- Holds a laser tracker's target on a robot's tool face while the robot's accuracy is checked.
- Tool face: a 31.5 mm centring recess, 6.5 mm deep, and four M6 threads, 8 mm deep, on a 50 mm circle.
- Target: cylindrical body made to slide into a 32 mm bore, 40 mm long, on the tool's axis, open to the side away from the robot. It brings its own fixing.
- Room: 80 mm across and 55 mm out from the tool face.
- The load is only the target's weight, but the adapter must return to the same place each time it is fitted, and must not shift during moves.
- Keep it under 0.5 kg, since it counts against the robot's payload.
- Used indoors and handled often. One goes with each robot, 1,500 a year.

Position matters here, not strength. A 31.46 mm pilot, 4 mm high, centres the adapter in the tool face's recess, and the flat face round it sets it square. Pilot and nest share one axis, so the part is turned from 6061-T6 bar and anodised.

The nest is 32 mm across and 42 mm deep, which takes the 40 mm body whole. Under it a 6 mm floor separates target and tool face, making 48 mm in all.

The four M6 screws sit round the nest in 11 mm counterbores that run down to the same 6 mm floor. M6 × 12 screws then reach 6 mm into the 8 mm threads. The counterbores leave 3.5 mm of wall to the nest and 4.5 mm to the 70 mm outside, and a long key reaches the heads from the front. Their mouths are broken 0.3 mm for handling. The adapter weighs 0.37 kg.

The part in CadQuery (millimetres):

```python
"""Target adapter."""

import cadquery as cq

CLEAR = {2: 2.4, 3: 3.4, 4: 4.5, 6: 6.6, 8: 8.5}  # clearance holes
LEAD_IN = 0.5  # chamfer of bores and spigots
EDGE = 0.3  # broken edge
SLIP = 0.04
ISO_RECESS_D = 31.5
ISO_R = 25
ADAPTER_R, ADAPTER_L, ADAPTER_T, ADAPTER_PILOT, ADAPTER_NEST_R, ADAPTER_SINK_D = 35, 48, 6, 4, 16, 11


def make_target_adapter():
    """Origin on the tool face, z into the robot; the nest takes a measuring target and opens toward -z."""
    pilot = (ISO_RECESS_D - SLIP) / 2
    smallest = cq.selectors.RadiusNthSelector(0)

    body = (
        cq.Workplane("XY")
        .circle(ADAPTER_R)
        .extrude(-ADAPTER_L)
        .faces("<Z").edges().chamfer(2)
        .faces(">Z").edges().chamfer(1)
    )
    spigot = cq.Workplane("XY").circle(pilot).extrude(ADAPTER_PILOT).faces(">Z").edges().chamfer(LEAD_IN)
    nest = (
        cq.Workplane("XY")
        .workplane(offset=-ADAPTER_L)
        .circle(ADAPTER_NEST_R)
        .extrude(ADAPTER_L - ADAPTER_T)
    )

    return (
        body.union(spigot)
        .cut(nest)
        .faces("<Z").edges(smallest).chamfer(1.5)
        .faces("<Z").workplane(origin=(0, 0, 0))
        .polarArray(ISO_R, 45, 360, 4)
        .cboreHole(CLEAR[6], ADAPTER_SINK_D, ADAPTER_L - ADAPTER_T)
        .faces("<Z").edges(smallest).chamfer(EDGE)
    )


result = make_target_adapter()
```
